One pole of a 16 A double socket needs a conductor that grips a plug pin in each outlet and takes the supply wires; z runs from the wall, x and y from the middle. Pins of 4.0 or 4.8 come down to z = 13.5 at (0, -37) and (0, 18), each to be held with 2 N or more on a 3.8 gauge while a whole plug comes out with 54 N at most; an M3 clamp screw at (14, -14), its nut's top at z = 22, holds two wires of up to 2.5 mm². The other pole's pins stand at (0, -18) and (0, 37) and must stay 3 mm away, the insulating block leaves room from z = 8 to 26, and each socket has two of these, so 400,000 a year.

Grip and current in one piece mean a spring alloy that conducts: phosphor bronze strip, 0.7 thick, from a progressive die. With no joints between terminal and jaws, there is none to work loose.

The bar stands on edge at x = 6, which keeps it 3.25 from the other pole's pins. At 7.4 deep it has 5.2 mm². The narrowest places, beside the 3.2 screw hole in the 8 mm pad and in the 4.8 strips that lead to the jaws, have 3.4 mm². That is more than the wire in area, but bronze conducts only about 15% as well as copper, so it equals just 0.5 mm² of copper. The way from the screw to the farther jaws is short: it has about 1.6 mΩ and gives off 0.4 W at 16 A. The temperature rise at the terminal is to be tested.

Each pair of jaws is a U with arms 5.2 wide, 2.8 apart at the throat and flared to about 5.6 on top to catch the pin. A 4.8 pin spreads each arm by 1.0. That gives 25 N with a rigid root and about 12 N if the floor flexes as well. On the gauge I expect 2 to 4 N of hold at a friction of 0.17, to be tested.

The part in OpenSCAD (millimetres):

```openscad
// Contact rail; z = 0 is its underside, 8 from the wall.

$fn = 96;
eps = 0.01;

PITCH = 55;
SOCKETS = [-PITCH / 2, PITCH / 2];
CLEAR = 3.2;
PIN_Y = 9.5;
CONTACT_Z = 8;
PAD_Z = 22;
TERMINAL_X = 14;
TERMINAL_Y = -14;
PAD = 8;
PAD_R = 0.8;
CONTACT_T = 0.7;
CONTACT_R = 1.4;
JAW_W = 5.2;
TAIL_W = 4.8;
TAIL_R = 2.1;
RISER_X = 6;
BAR = [3.8, 11.2];
JAW = [[4.2, 0], [4.2, 3.5], [1.6, 12.8], [3.1, 15.4]];
JAWS = [for (y = SOCKETS) y - PIN_Y];

foot = [0, 0];
heel = [RISER_X, 0];
knee = [RISER_X, PAD_Z - CONTACT_Z];
end = [TERMINAL_X + PAD / 2, PAD_Z - CONTACT_Z];

// Unit normal to the left of the line from a to b.
function normal(a, b) = let (d = b - a) [-d.y, d.x] / norm(d);

// The line moved d to its left, with its bends rounded about a centre-line radius.
function side(line, d, radius) =
    let (last = len(line) - 1)
    [
        line[0] + d * normal(line[0], line[1]),
        for (i = [1 : last - 1])
            let (
                m = normal(line[i - 1], line[i]),
                n = normal(line[i], line[i + 1]),
                turn = atan2(cross(m, n), m * n),
                reach = sign(turn) * radius,
                centre = line[i] + reach * (m + n) / (1 + m * n),
                steps = ceil(abs(turn) * $fn / 360)
            )
            for (k = [0 : steps])
                let (a = atan2(m.y, m.x) + turn * k / steps)
                centre + (d - reach) * [cos(a), sin(a)],
        line[last] + d * normal(line[last - 1], line[last])
    ];

function reversed(list) = [for (i = [len(list) - 1 : -1 : 0]) list[i]];

function both_sides(line) = concat([for (p = reversed(line)) [-p.x, p.y]], line);

// A strip of thickness t bent along a centre line, with its underside on y = 0.
// Each bend has r inside and r + t outside.
module strip(line, width, t, r) {
    left = side(line, t / 2, r + t / 2);
    right = side(line, -t / 2, r + t / 2);
    linear_extrude(width, center = true)
        translate([0, t / 2])
            polygon(concat(left, reversed(right)));
}

module bar() {
    translate([RISER_X - CONTACT_T / 2, -PIN_Y - (PITCH + TAIL_W) / 2, BAR[0]])
        cube([CONTACT_T, PITCH + TAIL_W, BAR[1] - BAR[0]]);
}

module jaw() {
    rotate([90, 0, 90])
        strip(both_sides(JAW), JAW_W, CONTACT_T, CONTACT_R);
}

module tail() {
    rotate([90, 0, 0])
        strip([foot, heel, [RISER_X, BAR[0]]], TAIL_W, CONTACT_T, TAIL_R);
}

// Outline of the terminal from above, with its free corners rounded.
module terminal_outline() {
    hull() {
        translate([0, -PAD / 2])
            square([RISER_X, PAD]);
        for (s = [-1, 1])
            translate([end.x - PAD_R, s * (PAD / 2 - PAD_R)])
                circle(PAD_R);
    }
}

module terminal() {
    intersection() {
        rotate([90, 0, 0])
            strip([[RISER_X, BAR[0]], knee, end + [eps, 0]], PAD + 2 * eps, CONTACT_T, TAIL_R);
        linear_extrude(PAD_Z)
            terminal_outline();
    }
}

difference() {
    union() {
        bar();
        for (y = JAWS)
            translate([0, y, 0]) {
                jaw();
                tail();
            }
        translate([0, TERMINAL_Y, 0])
            terminal();
    }
    translate([TERMINAL_X, TERMINAL_Y, 0])
        cylinder(d = CLEAR, h = PAD_Z);
}
```
